Turns the tap in the floor of an open milk tank, from above the milk.

- Datum: the foot of the handle, z = 0, on the tap's axis.
- Tap plug: stainless, with an upright hole 4 mm across, from z 0 to z 9.
- Tank: its rim is at z 108.5 and milk may stand up to it. Fingers must stay out of the milk.
- Motion: a quarter turn, with the fingers of one hand. The handle also lifts the plug out.
- Load: 0.5 N m of turning; a stray sideways pull of 5 N at the top.
- Stands in warm milk and is washed with the plug each day.
- Nothing limits the room above the tank.
- 3,000 a year.

A long, thin stem with something to grip at its top can be a single bent wire. I use 4 mm stainless 304, which fills the plug's hole and is welded there.

The stem rises straight to z 138, about 30 mm above the rim, so the fingers stay dry. There the wire leans out to 16 mm from the axis, then turns back across it to 20 mm on the other side. The fingers push on both sides of the axis: 0.5 N m over 36 mm is about 14 N. The cross piece also gives a hold for lifting the plug.

Turning twists the wire with 16 × 0.5 / (π × 0.004³) = 40 MPa. A 5 N sideways pull at the top bends it with about 125 MPa at the plug. Both are below yield, but a hard knock will bend it.

Both bends have a 7 mm radius, so one bending tool does. The ends are chamfered.

CAD program (OpenSCAD, mm):

```openscad
// Tap handle.

$fn = 96;

WIRE_D = 4;
WIRE_BEND = 7;
HANDLE = [[0, 0], [0, 142], [28, 161.5], [-20, 168.5]];  // x, z
CHAMFER = 0.5;
eps = 0.01;

last = len(HANDLE) - 1;

// Direction of the line that leaves point i, and the turn it makes there.
function heading(i) =
    let (d = HANDLE[i + 1] - HANDLE[i]) atan2(d[1], d[0]);
function turn(i) = heading(i) - heading(i - 1);

function is_end(i) = i == 0 || i == last;

// Length that the bend at point i takes from each of its lines.
function setback(i) =
    is_end(i) ? 0 : WIRE_BEND * tan(abs(turn(i)) / 2);

// Straight wire from point i to the next, chamfered at the free ends.
module straight(i) {
    from = is_end(i) ? 0 : setback(i) - eps;
    to = norm(HANDLE[i + 1] - HANDLE[i])
        - (is_end(i + 1) ? 0 : setback(i + 1) - eps);
    c0 = is_end(i) ? CHAMFER : 0;
    c1 = is_end(i + 1) ? CHAMFER : 0;

    translate(HANDLE[i])
        rotate([0, 90, heading(i)])
            hull() {
                translate([0, 0, from])
                    cylinder(d = WIRE_D - 2 * CHAMFER, h = to - from);
                translate([0, 0, from + c0])
                    cylinder(d = WIRE_D, h = to - from - c0 - c1);
            }
}

// Rounded corner at point i.
module bend(i) {
    side = sign(turn(i));

    translate(HANDLE[i])
        rotate(heading(i - 1))
            translate([-setback(i), side * WIRE_BEND])
                rotate(-90 * side)
                    rotate_extrude(angle = turn(i))
                        translate([WIRE_BEND, 0])
                            circle(d = WIRE_D);
}

// The line through the handle's points, with its corners rounded.
module handle() {
    rotate([90, 0, 0])
        union() {
            for (i = [0 : last - 1]) straight(i);
            for (i = [1 : last - 1]) bend(i);
        }
}

handle();
```
